A caster stem turns in a vertical plastic column inside a mower's electronics tub. Water that creeps up past the bearings must not reach the circuit board above, so the column's open top needs a closure.

Heights from the column's top face:
- Column: bore Ø22.6, narrowing very slightly downward; outside Ø28.
- Stem: Ø8, ends 1 mm below the face, turns freely and can drop 10 mm.
- The stem's retaining ring reaches a radius of 7 mm, with its top 6.1 mm below the face.
- The circuit board's underside is 2 mm above the face. Its magnetic switch reads a magnet in the stem, so nothing magnetic may come between.
- Fitted by hand, and removable to reach the ring.
- Yearly need: 40,000.

A soft plug seals without a separate ring, so I mould the cap in one piece from TPE, which is also invisible to the magnetic switch.

Its skirt is 23.2 mm across at the top, 0.6 mm more than the bore, and the rubber takes up that difference by hand pressure. The skirt goes 4 mm deep and tapers at its foot to Ø22, which leads it in. That leaves about 2 mm above the retaining ring, and the hollow inside, nearly 19 mm across, clears both ring and stem.

The top is a closed plate, 2 mm thick, which exactly fills the space under the board. Once the board is screwed down, the cap can't work its way out. A flange, Ø26.8, rests on the column's rim and stays inside its edge. The shape needs only two mould plates, parted under the flange.

The part in CadQuery (millimetres):

```python
"""Column cap. z = 0 is the top of the caster's column, which it shuts against the wet; the lift board lies on it."""

import cadquery as cq

COLUMN_CAP_R = 13.4

cap = (
    cq.Workplane("XZ")
    .polyline([(9.5, -4), (11, -4), (11.55, -3), (11.6, 0), (COLUMN_CAP_R, 0), (COLUMN_CAP_R - 0.1, 2), (0, 2), (0, 0), (9.4, 0)])
    .close()
    .revolve(360, (0, 0, 0), (0, 1, 0))
)

result = cap
```
